Each drive wheel of a small floor robot hangs on an arm that swings 22 degrees about this pin. Positions are along the pin's axis, from the robot's mid-plane.
- The arm's tube spans 76 to 94 and must not slide or turn on the pin.
- Two open saddles carry the pin from below, at 73.2 to 75.8 and 94.2 to 96.8.
- A cover holds it down with notches in its two walls, at 66.5 to 68.1 and 132.9 to 134.5.
- Bores, saddles and notches will be made to suit the pin's diameter.
- There is free room from 62 to 140.
- Worst load: 9 N at the tyre becomes 5 N upward on the pin, of which 3.4 N bears on the outer wall.
- Floor dust and damp; no oil after assembly.
- Two per robot, 200,000 a year.

The pin has to reach both cover walls, because the load pushes it up, out of its open saddles. From 65.5 to 135.5 makes it 70 mm long, 1 mm past each wall.

Bending is worst where it leaves the arm's tube, 40 mm from the outer wall: 3.4 x 40 = 136 N mm. At 4 mm diameter that is 136 / 6.3 = 22 MPa, which leaves plenty for knocks.

It runs dry in damp dust, so I use stainless steel 304. At 200,000 a year I cut it from wire and finish it in a header, with no turning. Both ends get a 0.3 mm chamfer so that it starts easily in the tube. A plain pin would have only a tight bore to keep the arm from sliding or turning on it, so a short knurl goes where the arm grips it: rolled, 3 mm long, 4.1 mm over its crests, with its middle 50.5 mm from the pin's outer end, which is the middle of the tube. Its 24 grooves run along the pin, so that the crests bite into the bore and stop the arm from turning; they stand 0.05 mm proud of the pin all round, and that tightness stops it from sliding. The rest stays smooth, since that is what turns in the saddles and notches.

CAD program (build123d, mm):

```python
"""Pivot pin. Z = 0 is its outer end, 135.5 from the robot's mid-plane, and Z runs inward."""

from build123d import *

LEAD_IN = 0.3  # chamfer at both ends of the pin
PIVOT_D = 4
PIVOT_L = 70
KNURL_D, KNURL_Z = 4.1, (49, 52)  # over its crests; in the middle of the arm's tube
KNURL_GROOVES, KNURL_GROOVE_W = 24, 0.23  # V-grooves of 90 degrees, and the width of their flanks


def turned(profile, places=((0, 0),), arc=360, start=0, mode=Mode.ADD):
    """Revolves a profile of (radius, z) about an upright axis at each place."""
    with BuildSketch(Plane.XZ.rotated((0, 0, start))) as section:
        Polygon(*profile, align=None)
    body = revolve(section.sketch, Axis.Z, arc, mode=Mode.PRIVATE)
    with Locations(*places):
        add(body, mode=mode)


def pin_profile(d, z0, z1, edge=0.2):
    return [(0, z0), (d / 2 - edge, z0), (d / 2, z0 + edge), (d / 2, z1 - edge), (d / 2 - edge, z1), (0, z1)]


with BuildPart() as pin:
    turned(pin_profile(PIVOT_D, 0, PIVOT_L, LEAD_IN))
    # rolled knurl where the arm's tube grips it
    turned(pin_profile(KNURL_D, *KNURL_Z, 0.1))
    with BuildSketch(Plane.XY.offset(KNURL_Z[0])):
        with PolarLocations(KNURL_D / 2, KNURL_GROOVES, start_angle=180 / KNURL_GROOVES):
            Rectangle(KNURL_GROOVE_W, KNURL_GROOVE_W, rotation=45)
    extrude(amount=KNURL_Z[1] - KNURL_Z[0], mode=Mode.SUBTRACT)

result = pin.part
```
